Cables cross a robot's elbow through the middle of a greased reducer. A tube must keep the grease away from them.

Datum: the reducer's output face, z into the reducer, in mm.

- Mounting recess 66.2 in diameter and 4 deep, with four M4 threads on a 54 circle.
- The arm bolts to the output face. Its opening there is 70 in diameter, which leaves room for screw heads and a bush's lip.
- The reducer's bore is 43.1 up to z = 18, then 44.
- A lip seal 42 × 55 × 7 lies from z = 87 to 94 in the housing, which turns round the tube at up to 165°/s. Beyond it the bore is 47.
- The tube goes in last and is pushed through the seal by hand.
- Each end takes a plastic bush for a 37 bore, held by a bead 37.8 in diameter that lies 7 to 10 from the end. The bush's lip adds 4, and a cable clamp begins at z = 110.
- 300 a year.

The seal decides the material and the far end. C45 can be hardened locally, and the tube is turned from hollow bar.

A 66 mm flange, 4 mm thick, fills the recess and takes four M4 screws. Behind it the tube is 43 mm outside. Only the last 26 mm step down to the 42 mm track, which is hardened and ground. A shallow groove at the step lets the grinding wheel run out. The rest is left as turned.

The lip seal closes only the far end. Under a bare flange, grease would creep through the 0.05 mm gap round the tube and out to the cables. So the tube goes in with an unbroken ring of liquid flange sealant on the back of the flange, on the 3.2 mm of clean, dry face between the reducer's bore and the screw holes. The seal's lip is greased beforehand and the tube is left dry: a greased tube would wipe its grease onto that face as it enters the bore.

At its free end a cone drops 1.7 mm over 5 mm, about 19°, and opens the seal's lip as the tube is pushed through. The tube ends at 104 mm, so the bush's lip stops 2 mm before the clamp.

The bore is 37 mm. A groove of 38 mm, from 6.9 to 10.05 mm from each end, holds the bush's bead. At the track that leaves 2 mm of wall.

CAD program (FreeCAD, mm):

```python
"""J3 cable tube."""

import FreeCAD as App
import Part
from FreeCAD import Vector

Z = Vector(0, 0, 1)
LEAD = 0.5
EDGE_BREAK = 0.3
CLEARANCE = {4: 4.5}
SEAL_LEAD = {42: (1.7, 5)}  # DIN 3760, the cone on a shaft that opens a seal's lip: depth, length

TUBE_FLANGE = 4  # its back is fitted with a ring of liquid sealant, inside the screws
TRACK_LENGTH, TRACK_STEP, TRACK_RELIEF = 26, 1, (0.4, 2)  # a tube's ground end; how much thicker the rest is; the wheel's run-out: under the track's diameter, width
BUSH_GRIP = 10
BUSH_PLAY = 0.1
BUSH_GROOVE = (0.5, 3.15)


def seal_tube(track, bore, length, root):
    """Behind a long cone, its free end is hardened and plunge-ground for the lip seal. Each end has a groove for a bush."""
    (under, relief), (depth, width) = TRACK_RELIEF, BUSH_GROOVE
    shoulder, floor = length - TRACK_LENGTH, BUSH_GRIP + BUSH_PLAY / 2
    nose_depth, nose_length = SEAL_LEAD[track]
    flange, thickness = root[0] / 2, root[1]
    body, seat, neck = (track + TRACK_STEP) / 2, track / 2, (track - under) / 2
    inner = bore / 2

    outside = [
        (flange - LEAD, 0),
        (flange, LEAD),
        (flange, thickness - LEAD),
        (flange - LEAD, thickness),
        (body, thickness),
        (body, shoulder - LEAD),
        (body - LEAD, shoulder),
        (neck, shoulder),
        (neck, shoulder + relief),
        (seat, shoulder + relief),
        (seat, length - nose_length),
        (seat - nose_depth, length),
    ]
    inside = [(inner + EDGE_BREAK, 0), (inner, EDGE_BREAK)]
    for start in (floor - width, length - floor):
        inside += [
            (inner, start),
            (inner + depth, start),
            (inner + depth, start + width),
            (inner, start + width),
        ]
    inside += [(inner, length - EDGE_BREAK), (inner + EDGE_BREAK, length)]

    points = [Vector(r, 0, z) for r, z in outside + inside[::-1]]
    section = Part.Face(Part.makePolygon(points + points[:1]))
    return section.revolve(Vector(0, 0, 0), Z, 360)


def tube_holes(pcd, count):
    """Clearance holes for the flange screws."""
    holes = []
    for k in range(count):
        hole = Part.makeCylinder(CLEARANCE[4] / 2, TUBE_FLANGE + 2, Vector(pcd / 2, 0, -1), Z)
        holes.append(hole.rotated(Vector(0, 0, 0), Z, 180 / count + 360 * k / count))
    return holes


track, bore, flange, screws = 42, 37, 66, 54  # the seal's track, bore, flange, its screws' circle
motor_level = 104

result = seal_tube(track, bore, motor_level, (flange, TUBE_FLANGE)).cut(tube_holes(screws, 4))
Part.show(result)
```
